This rod belongs to a hydraulic cylinder that balances a robot's arm; it is always in tension. Take the piston's shoulder as zero. The piston has an M24 × 2 thread 31 mm deep behind that shoulder. With the cylinder closed, the rod eye's face stands at 327.5 mm, with the same thread. A bronze guide and a seal for a 28 mm rod sit between 232 and 262. From there the rod moves out 197 mm, many thousand times a week, under a dust bellows. Pressure reaches 265 bar in a 55 mm bore. A safety disc opens at 350. Fitters must be able to tighten both ends. We build 1,500 cylinders a year.

The ring area is π/4 × (55² − 28²) = 1,760 mm², so the pull is 47 kN at 265 bar and 62 kN when the disc opens. The weakest section is the 21 mm undercut behind each thread, 346 mm²: 135 MPa in service, 178 at worst. The load rises and falls with every swing of the arm, so I choose 42CrMo4 for its fatigue strength. The steel alone isn't enough: square corners in the undercuts would raise the stress there at least threefold, to over 400 MPa in service. Both corners of each undercut therefore have a radius of 1 mm, which holds the rise to about 2.2 times, or 300 MPa. That is a swing of at most 150 MPa either way, which 42CrMo4 endures.

Both ends are turned down to M24 × 2 studs, 28 mm long, and pull up against full shoulders. The undercuts let the threads run out, so the shoulders seat flat. At the shoulders the 1 mm radii are 23 mm wide, but the threads that they enter are only about 21.8 mm wide inside. I ask the designers of the piston and the rod eye to countersink their holes to 24 mm, or the radii would hold the shoulders off. Between the studs the rod is 28 mm thick, ground and hard-chromed, because the seal runs on it; only a short neck near the eye is thinner.

Two spanner flats, 22 mm apart, lie between 302 and 319 mm, in a neck turned down to 26 mm. With the cylinder closed the neck is still more than 35 mm outside the guide, so in service it never reaches the seal. At assembly, though, the guide slides on over this end with the seal already in it, and flats in the full 28 mm would drag their sharp edges across the seal's lip. The lip is about 27 mm wide when free, so it passes the neck without pressing on the flats. A ramp 4 mm long lies at each end of the neck, and the chamfer at the eye's shoulder is 2 mm long and 0.5 mm deep, because a 45° chamfer could cut the lip too. Ramps and chamfer are polished. The chamfer starts at 27 mm, no narrower than the lip, and the guide hangs loose on the 24 mm stud. Fitters therefore first push a smooth plastic sleeve over the stud, up to the shoulder; it widens to 27.5 mm there, and keeps the lip off the thread and the shoulder's edge. With its ramps the neck is 26 mm long, less than the 30 mm of guide and seal, so one end of these always rests on the full 28 mm. The flats end in radii of 1 mm and leave 493 mm², so the undercuts stay the weakest section.

CAD program (FreeCAD, mm):

```python
"""Piston rod. z runs toward the rod eye; the piston's shoulder lies at z = 168, not at zero."""

import math

import FreeCAD as App
import Part
from FreeCAD import Vector

SHOULDER_X = 330
SHOULDER_Z = 645
PIVOT = (-440, -262, 612)
EYE_AT = (-190, -8)
EYE_POINT = (SHOULDER_X + EYE_AT[0], PIVOT[1], SHOULDER_Z + EYE_AT[1])
CYLINDER_WAY = Vector(*EYE_POINT) - Vector(*PIVOT)
ROD_D = 28
EYE_THREAD = 24
STUD = 28
ROD_EYE = (92, 44, 85)
PISTON_AT = 124
PISTON_LENGTH = 44


def spun(edges):
    """The solid that a closed profile in the XZ plane sweeps about the z axis."""
    return Part.Face(Part.Wire(edges)).revolve(Vector(0, 0, 0), Vector(0, 0, 1), 360)


def turn(profile):
    """The solid that a profile (r, z) sweeps about the z axis."""
    points = [Vector(r, 0, z) for r, z in profile]
    return spun(Part.makePolygon(points + points[:1]).Edges)


def groove(at, root, width, corner):
    """A groove whose two inner corners have a radius."""
    r = root / 2
    top = at + width
    bend = corner * (1 - math.sqrt(0.5))
    a = Vector(r + corner, 0, at)
    b = Vector(r + 10, 0, at)
    c = Vector(r + 10, 0, top)
    d = Vector(r + corner, 0, top)
    e = Vector(r, 0, top - corner)
    f = Vector(r, 0, at + corner)
    return spun([
        Part.makeLine(a, b),
        Part.makeLine(b, c),
        Part.makeLine(c, d),
        Part.Arc(d, Vector(r + bend, 0, top - bend), e).toShape(),
        Part.makeLine(e, f),
        Part.Arc(f, Vector(r + bend, 0, at + bend), a).toShape(),
    ])


def flat(side):
    """The room that a spanner flat clears, with rounded corners."""
    length, width, corner = 10, 16, 1
    box = Part.makeBox(44, length, width, Vector(-22, side * 16 - length / 2, ROD_END - 17 - width / 2))
    return box.makeFillet(corner, [e for e in box.Edges if e.BoundBox.XLength > 40])


ROD_END = round(CYLINDER_WAY.Length, 2) - ROD_EYE[2]
ROD_SHOULDER = PISTON_AT + PISTON_LENGTH
NECK_D = 26  # the seal's free lip, about 27 wide, passes over it
ROD_NECK = [(ROD_D / 2, ROD_END - 30), (NECK_D / 2, ROD_END - 26), (NECK_D / 2, ROD_END - 8), (ROD_D / 2, ROD_END - 4),
            (ROD_D / 2, ROD_END - 2), (ROD_D / 2 - 0.5, ROD_END)]  # two ramps, and the lead-in at the eye's shoulder; all are polished
ROD_PROFILE = [(0, ROD_SHOULDER - STUD), (10.5, ROD_SHOULDER - STUD), (EYE_THREAD / 2, ROD_SHOULDER - STUD + 1.5), (EYE_THREAD / 2, ROD_SHOULDER),
               (ROD_D / 2 - 0.5, ROD_SHOULDER), (ROD_D / 2, ROD_SHOULDER + 0.5), *ROD_NECK,
               (EYE_THREAD / 2, ROD_END), (EYE_THREAD / 2, ROD_END + STUD - 1.5), (10.5, ROD_END + STUD), (0, ROD_END + STUD)]
ROD_GROOVES = [(ROD_SHOULDER - 4, 21, 4, 1), (ROD_END, 21, 4, 1)]  # place, root diameter, width, corner radius
ROD_FLATS = [flat(side) for side in (-1, 1)]  # for a 22 mm spanner; in service they never reach the gland

part = turn(ROD_PROFILE)
for sizes in ROD_GROOVES:
    part = part.cut(groove(*sizes))
for room in ROD_FLATS:
    part = part.cut(room)

result = part.removeSplitter()
Part.show(result)
```
